- Needed: 2,000 a year, as the rear half of a plotter's tool carriage.
- Job: holds the motor that pulls the carriage along a belt, and the ends of its cables.
- Datum: the beam's centre, seen from the front; x right, y up. The belt's middle is 15 ahead of the plate's front face.
- Motor on the rear face: axis (0, −38), M3 threads on a 31 square, 4.8 deep, pilot 22 × 2. It weighs 2.1 N. Its pulley, 16 across, is already on the shaft when the motor is fitted.
- Upper axles: M5 at (±33, 29.96). Lower axles: at (±33, −29.96) in eccentric spacers, boss 7.12 × 2.5, offset 0.79 towards x = 0.
- On the rear face, a 10.4 cable sleeve is strapped at (−21, 22) and a socket 10.4 wide at (21, 3). Straps are 2.5 × 1.
- Belt pull: up to 26 N. Nothing below y = −69.

This is a flat plate with through holes and modest loads, so it is laser-cut from clear acrylic, 8 thick.

The belt pulls 26 N at 15 + 8 = 23 from the motor's face, a moment of 600 N mm. Across the 31 mm screw square that is 19 N on two screws, far below the 250 N that each M3 clamps with. An M3 × 12 screw with a 0.5 washer enters the motor 3.5, inside its 4.8 thread.

The centre hole is 23, so the fitted pulley passes through and the pilot has room; the four 3.4 holes place the motor.

Axle holes are 5.3 above and 7.2 below, the lower pair at x = ±32.21 to suit the eccentrics. Each strap has two 3.4 holes, 11.4 apart, one on each side of what it holds. The outline is 80 × 96, from +38 to −58, and takes in the motor's lowest screws at −53.5.

CAD program (CadQuery, mm):

```python
"""Motor plate."""

import cadquery as cq

GRID = 20
V_MOUTH = 9.2
PLATE_T = 8  # cast acrylic, bought to within 0.6 of its thickness: all screw lengths allow for that
M3_CLEAR = 3.4
M5_CLOSE = 5.3
WHEEL_D = 24
TREAD_W = 5.2
ECCENTRIC_THROW = 0.79
ECCENTRIC_HOLE = 7.2
PRELOAD = 0.04  # the eccentrics are turned until the wheels just drag, and each tyre's flanks then give about so much
AXLE_V = GRID + WHEEL_D / 2 - (V_MOUTH - TREAD_W) / 2 - PRELOAD  # from the rail's centre, with the wheel seated in the V
X_WHEELBASE = 66
MOTOR_HOLES = 31
X_MOTOR_V = 38
PILOT_CLEAR = 23
CARRIAGE_W, CARRIAGE_TOP, CARRIAGE_BOTTOM, CARRIAGE_R = 80, 38, -58, 4
CARRIAGE_TIE = (-21, 22)
SOCKET_TIE = (21, 3)
CUFF_D = 10.4
TIE_T = 1
TIE_SPAN = CUFF_D + TIE_T
SIDES = (-1, 1)


def square(pitch, at=(0, 0)):
    """Four places on a square or oblong about a centre."""
    a, b = pitch if isinstance(pitch, tuple) else (pitch, pitch)
    return [(at[0] + i * a / 2, at[1] + j * b / 2) for j in (1, -1) for i in (-1, 1)]


def axle_holes(wheelbase):
    """Two holes for the upper axles, and two for the bosses of the lower axles' eccentrics."""
    return (
        cq.Workplane("XY")
        .pushPoints(square((wheelbase, 2 * AXLE_V))[:2])
        .circle(M5_CLOSE / 2)
        .pushPoints(square((wheelbase - 2 * ECCENTRIC_THROW, 2 * AXLE_V))[2:])
        .circle(ECCENTRIC_HOLE / 2)
        .extrude(PLATE_T)
    )


def motor_holes(height, *ties):
    """The NEMA 17 face, and a pair of holes for each cable tie."""
    return (
        cq.Workplane("XY")
        .pushPoints([(0, height)])
        .circle(PILOT_CLEAR / 2)
        .pushPoints(square(MOTOR_HOLES, (0, height)) + [(x + side * TIE_SPAN / 2, y) for x, y in ties for side in SIDES])
        .circle(M3_CLEAR / 2)
        .extrude(PLATE_T)
    )


plate = (
    cq.Workplane("XY")
    .center(0, (CARRIAGE_TOP + CARRIAGE_BOTTOM) / 2)
    .rect(CARRIAGE_W, CARRIAGE_TOP - CARRIAGE_BOTTOM)
    .extrude(PLATE_T)
    .edges("|Z")
    .fillet(CARRIAGE_R)
    .cut(axle_holes(X_WHEELBASE))
    .cut(motor_holes(-X_MOTOR_V, CARRIAGE_TIE, SOCKET_TIE))
)

result = plate
```
